- Collects 40 mm balls in a table tennis launcher and leads them to a feeder below. 3,000 a year, indoors.
- Datum: midway between the end plates; z 0 at the feeder's underside.
- End plates: inner faces y ±128; M4 bolts at x ±111, z 177.
- Feeder: rim 156 across at z 95 about (0, -3), four 2.9 tapping screws on radius 84 at 45°. Rotor well 117 across about (0, -14), rotor top z 80. Balls must not drop into its outlet, which leaves the well on the +x side, 37 from the rotor's axis, and runs straight to the lift tube; its pipe, 48 across with its axis at z 71.5, bends up into the tube on radius 50.
- Lift tube socket: 55.2 across at (0, 90), top z 139.5.
- Mounting tubes: 12 across at x ±30, y -122; M4 at z 184.
- Rails: 12 across, inside the side walls at x ±155, z 134; they rise to the end plates at x ±61.
- Mount bracket: a channel behind the front plate (y -128), inside faces x ±46 and y -104, from z 168 up; its feet reach x ±70.
- Troughs deliver at x ±172, z 155.
- A 15 mm plug passes at (-44, 98).
- Load about 10 N, feeder included.

The load is small, but there are many neighbours and the floor is curved, so I mould it in ABS with 2.5 mm walls. The floor is a 7° cone about the rotor's axis, so balls roll to the well from every side.

The well's mouth is open except for one quarter, which roofs the outlet. A rib under that roof ends 2 mm above the rotor and keeps a second ball from riding in.

The side rim stays at z 140, below the troughs' ends, and the gap to them is too small for a 40 mm ball: 6 mm across and 15 mm high, so about 16 mm, and about 20 mm at the rounded corners. Four ears rise to z 186, to reach the plate bolts. A bay in the front wall, carried up past the tubes' bolts, keeps the mounting tubes out of the heap, and a collar surrounds the lift tube's socket.

The walls lean 0.6° and everything draws along z, apart from the plate and tube bolt holes, which two slides form.

The part in build123d (millimetres):

```python
"""Basket."""

import math
from functools import cache
from build123d import *

def sin(degrees):
    return math.sin(math.radians(degrees))


def cos(degrees):
    return math.cos(math.radians(degrees))


def tan(degrees):
    return math.tan(math.radians(degrees))


def polar(r, degrees, centre=(0, 0)):
    return centre[0] + r * cos(degrees), centre[1] + r * sin(degrees)


WALL, DRAFT, PIN_DRAFT = 2.5, 1, 0.6
PILOT = 2.3
BOSS_D = 6.4
M4_CLEAR = 4.5
BORE = 43
BEND_R = 50
PIPE_D = BORE + 2 * WALL
LIFT_Y = 90
LIFT_D = 50
SOCKET_D = LIFT_D + 0.15
SOCKET_OUT = SOCKET_D + 2 * WALL
FEEDER_Y = -3
FEEDER_H = 95
FEEDER_TOP_D = 156
FEEDER_EARS = [polar(84, a) for a in (45, 135, 225, 315)]
ROTOR_Y = -14
TRACK_R = 37
WELL_R = TRACK_R + BORE / 2
OUTLET_TURN = math.degrees(math.asin(TRACK_R / (LIFT_Y - ROTOR_Y)))  # the outlet is the tangent that meets the lift tube
OUTLET_RUN = (LIFT_Y - ROTOR_Y) * cos(OUTLET_TURN) - BEND_R
STRIPPER_X = 17
ROTOR_Z = 63
ROTOR_H = 17
BASKET_X, BASKET_Y, BASKET_CORNER, BASKET_RIM, BASKET_TOP = 166, 128, 50, 140, 190
FLOOR_Z, FLOOR_SLOPE = 96, 7  # apex of the conical floor
CHIN_Z, CHIN_SLOPE = 138, 35  # below the front plate the wall runs in to the feeder
EAR_TOP, EAR_HALF, WALL_TOP, WALL_END = 186, 11, 160, 48
BAY_X, COLLAR_TOP, LEAD_HOLE = 42, 132, (-44, 98)
LEAD_PLUG_D = 15
PIVOT_X = 111
LOW_ROW = 177
BRACKET_ROWS = (196, LOW_ROW)
HOOK_X = 30
HOOK_D = 12
HOOK_BOLTS = (BRACKET_ROWS[0], 184)
HOOK_Y = -BASKET_Y + HOOK_D / 2
FEEDER = Pos(0, FEEDER_Y, 0)
ROTOR = Pos(0, ROTOR_Y, 0)
OUTLET = Rot(0, 0, OUTLET_TURN)
NECK = Pos(0, LIFT_Y, 0)


def facing(point, direction):
    return Plane(point, z_dir=direction).location


def outline(*corners):
    """A polygon; a third number rounds that corner."""
    anticlockwise = sum(a[0] * b[1] - a[1] * b[0] for a, b in zip(corners, corners[1:] + corners[:1])) > 0
    with BuildSketch() as sketch:
        Polygon(*[corner[:2] for corner in corners[::1 if anticlockwise else -1]], align=None)
        for x, y, *radius in corners:
            if radius:
                fillet(sketch.vertices().sort_by_distance((x, y, 0))[0], radius[0])
    return sketch.sketch


def oblong(x0, y0, x1, y1, r=0):
    return outline(*[(x, y, r) if r else (x, y) for x, y in ((x0, y0), (x1, y0), (x1, y1), (x0, y1))])


def mirrored(*corners):
    """The right half of an outline, from the bottom up, and its mirror image."""
    return outline(*corners, *[(-x, *rest) for x, *rest in reversed(corners)])


def taper(sketch, z0, z1, draft=DRAFT, mode=Mode.ADD):
    """The sketch, laid at z0 and drawn to z1; its walls lean in on the way."""
    height = (0, 0, abs(z1 - z0))
    solid = Solid.extrude_taper(sketch.face(), height, draft) if draft else Solid.extrude(sketch.face(), height)
    add(Pos(0, 0, z0) * (solid if z1 > z0 else solid.mirror(Plane.XY)), mode=mode)


def boss(d, z0, z1, draft=PIN_DRAFT, mode=Mode.ADD):
    """A round from z0 to z1, d across at z1 and wider at its root."""
    height, root = abs(z1 - z0), Plane((0, 0, z0), z_dir=(0, 0, z1 - z0))
    add(Solid.make_cone(d / 2 + height * tan(draft), d / 2, height, root) if draft else Solid.make_cylinder(d / 2, height, root), mode=mode)


def bore(d, z0, z1, draft=0):
    boss(d, z0, z1, draft, Mode.SUBTRACT)


def pilot(z0, z1, d=PILOT):
    """A cored hole that a tapping screw enters at z0; d is its mean diameter."""
    bore(d - abs(z1 - z0) * tan(PIN_DRAFT), z0, z1, PIN_DRAFT)


def turned(*profile, mode=Mode.ADD):
    """Corners (r, z), revolved about z."""
    add(Solid.revolve((Plane.XZ * outline(*profile)).face(), 360, Axis.Z), mode=mode)


def across(plane, sketch, start, end, mode=Mode.ADD):
    """The sketch on that plane, extruded from start to end along its normal."""
    add(Solid.extrude((plane.offset(start) * sketch).face(), plane.z_dir * (end - start)), mode=mode)


def chin_z(y, inset):
    return CHIN_Z - (y + BASKET_Y) * tan(CHIN_SLOPE) + inset / cos(CHIN_SLOPE)


@cache
def basket_body(inset):
    apex = FLOOR_Z - (WALL - inset) / cos(FLOOR_SLOPE)
    with BuildPart() as part:
        taper(oblong(inset - BASKET_X, inset - BASKET_Y, BASKET_X - inset, BASKET_Y - inset, BASKET_CORNER - inset), BASKET_TOP, 80, PIN_DRAFT)
        with Locations(ROTOR):
            turned((0, apex), (260, apex + 260 * tan(FLOOR_SLOPE)), (260, 200), (0, 200), mode=Mode.INTERSECT)
        fillet([e for e in part.edges() if e.bounding_box().max.Z < BASKET_RIM and e.bounding_box().min.Z > FLOOR_Z], 9 - inset)
        across(Plane.YZ, outline((-140, chin_z(-140, inset)), (-140, 80), (-60, 80), (-60, chin_z(-60, inset))), -200, 200, Mode.SUBTRACT)
    return part.part


def above_rim():
    """Low at the sides, where the troughs come in, and where the rails meet the plates; high at the four ears."""
    return mirrored((WALL_END, WALL_TOP), (WALL_END + 4, BASKET_RIM), (PIVOT_X - EAR_HALF - 10, BASKET_RIM), (PIVOT_X - EAR_HALF, EAR_TOP),
                    (PIVOT_X + EAR_HALF, EAR_TOP), (PIVOT_X + EAR_HALF + 16, BASKET_RIM), (250, BASKET_RIM), (250, 260))


def bay(grow, top):
    """The recess in the front wall in which the mounting tubes stand"""
    lean = (top - 90) * tan(PIN_DRAFT)
    with BuildPart() as part:
        taper(oblong(-BAY_X - grow - lean, -150, BAY_X + grow + lean, HOOK_Y + HOOK_D / 2 + grow + lean), 90, top, PIN_DRAFT)
    return part.part


def basket_collar(grow):
    """The collar that surrounds the lift tube's socket"""
    with BuildPart() as part:
        with Locations(NECK):
            boss(SOCKET_OUT + 0.4 + 2 * grow, FLOOR_Z, COLLAR_TOP, 5)
    return part.part


def basket_side_holes(side, out=5):
    with BuildPart() as part:
        holes = [(x, LOW_ROW, BASKET_Y) for x in (-PIVOT_X, PIVOT_X)] + [(x, HOOK_BOLTS[1], BASKET_Y - HOOK_D) for x in (-HOOK_X, HOOK_X) if side < 0]
        with Locations(*[facing((x, side * y, z), (0, side, 0)) for x, z, y in holes]):
            boss(M4_CLEAR, -WALL - 1, out, 0)
    return part.part


roof_x = STRIPPER_X - 2.5
with BuildPart() as part:
    with Locations(FEEDER):  # skirt and bosses that meet the feeder housing
        turned((FEEDER_TOP_D / 2 - WALL + 0.3, FEEDER_H), (FEEDER_TOP_D / 2, FEEDER_H), (FEEDER_TOP_D / 2 + 0.2, 110), (FEEDER_TOP_D / 2 - WALL + 0.1, 110))
        with Locations(*FEEDER_EARS):
            boss(BOSS_D, 110, FEEDER_H)
    with Locations(ROTOR * OUTLET):
        taper(oblong(TRACK_R - PIPE_D / 2 - 2, OUTLET_RUN, TRACK_R + PIPE_D / 2 + 2, 110), FEEDER_H, 111, mode=Mode.SUBTRACT)
        taper(oblong(STRIPPER_X - 1.2, 0, STRIPPER_X + 1.2, OUTLET_RUN - 3, 0.9), 104, ROTOR_Z + ROTOR_H + 2, PIN_DRAFT)
    add(basket_body(0))
    add(basket_body(WALL), mode=Mode.SUBTRACT)
    across(Plane.XZ, above_rim(), -150, 150, Mode.SUBTRACT)
    with BuildPart() as inside:
        add(bay(WALL, BASKET_TOP))
        across(Plane.YZ, outline((-160, WALL_TOP), (WALL - BASKET_Y, WALL_TOP), (7 - BASKET_Y, BASKET_TOP), (-160, BASKET_TOP)), -60, 60, Mode.SUBTRACT)
        add(basket_collar(WALL))
        add(basket_body(WALL / 2), mode=Mode.INTERSECT)
    add([bay(0, BASKET_TOP), basket_collar(0)], mode=Mode.SUBTRACT)
    with Locations(polar(-9, 90 + OUTLET_TURN, (0, LIFT_Y))):  # room for the inside of the bend
        bore(42, FLOOR_Z, 107, 33)
    with BuildSketch(Plane(ROTOR * OUTLET).offset(FLOOR_Z - 5)):  # mouth; the quarter that is left roofs the outlet
        Circle(WELL_R)
        with Locations((roof_x, -2)):
            Rectangle(WELL_R, 2 * WELL_R, align=Align.MIN, mode=Mode.SUBTRACT)
    extrude(amount=15, mode=Mode.SUBTRACT)
    with Locations(*[FEEDER * Pos(p) for p in FEEDER_EARS]):
        pilot(FEEDER_H, FEEDER_H + 8)
    with Locations(LEAD_HOLE):
        bore(LEAD_PLUG_D + 2, FLOOR_Z, BASKET_RIM)
    add([basket_side_holes(-1), basket_side_holes(1)], mode=Mode.SUBTRACT)

result = part.part
```
